Two of these carry a drone's spray lance under its hub.

Take the hub's flat underside as datum, and the middle of the hub's screw pair as zero along the lance.
1. The lance is a thin-walled round tube, 16 mm outside, with its axis 13 mm below the hub.
2. The hub offers two M3 screw positions, 24 mm apart across the lance. Their screws come from below.
3. A separate cap, 8 mm long and centred 8 mm along the lance, closes from below. Its two M3 x 20 screws are also 24 mm apart and pass through 12.5 mm of cap.
4. Removing the cap must free the lance while this part stays on the hub.
5. The lance must neither slide nor turn, and its wall must not be crushed at one spot.
6. Landing shocks put about 25 N on the front one.

Make 400 a year for outdoor use.

To keep the part on the hub when the cap is off, I give it two separate pairs of holes along a 16 mm length. One pair is 3.4 mm clear for the hub's screws. The other is tapped M3 for the cap, whose screws reach 6.5 mm into the thread.

The cap covers only half the length, so the hub screws' heads sit beside it on the open face.

The half bore is 16.05 mm, which spreads the grip round the thin tube. The face stops 0.5 mm short of the lance's axis. With the same on the cap, a 1 mm gap remains to close, so the screws squeeze the tube and not the two halves.

The block is 32 mm wide, which leaves 2.3 mm of metal on each side of the clearance holes. It is milled from 6061-T6; at 25 N strength is no concern.

The model, in CadQuery:

```python
"""Lance saddle. Two screws draw it up under the hub; the tapped pair takes the cap.

The origin lies on the lance's axis, midway between the two pairs: the hub's underside is at y = 13, its screws at z = -4 and the cap's at z = 4.
"""

import cadquery as cq

M3 = 3
M3_HOLE = 3.4
SADDLE_PITCH = 24
CLAMP_PLAY = 0.05
CLAMP_GAP = 1
CLAMP_T = 8
LANCE_D = 16
LANCE_DROP = 13
SADDLE_W = 32


def half_clamp(bore, width, height, pitch, *holes):
    """Half of a split clamp, with a pair of each of the holes; the tube runs along z, the flat back lies at y = height."""
    length = len(holes) * CLAMP_T
    half = (
        cq.Workplane("XY", origin=(0, (height + CLAMP_GAP / 2) / 2, 0))
        .box(width, height - CLAMP_GAP / 2, length)
        .edges("|Z")
        .fillet(1)
        .cut(cq.Workplane("XY").cylinder(length, (bore + CLAMP_PLAY) / 2))
    )
    for k, d in enumerate(holes):
        screws = (
            cq.Workplane("XZ", origin=(0, 0, (k - (len(holes) - 1) / 2) * CLAMP_T))
            .pushPoints([(pitch / 2, 0), (-pitch / 2, 0)])
            .circle(d / 2)
            .extrude(-height)
        )
        half = half.cut(screws)
    return half


result = half_clamp(LANCE_D, SADDLE_W, LANCE_DROP, SADDLE_PITCH, M3_HOLE, M3)
```
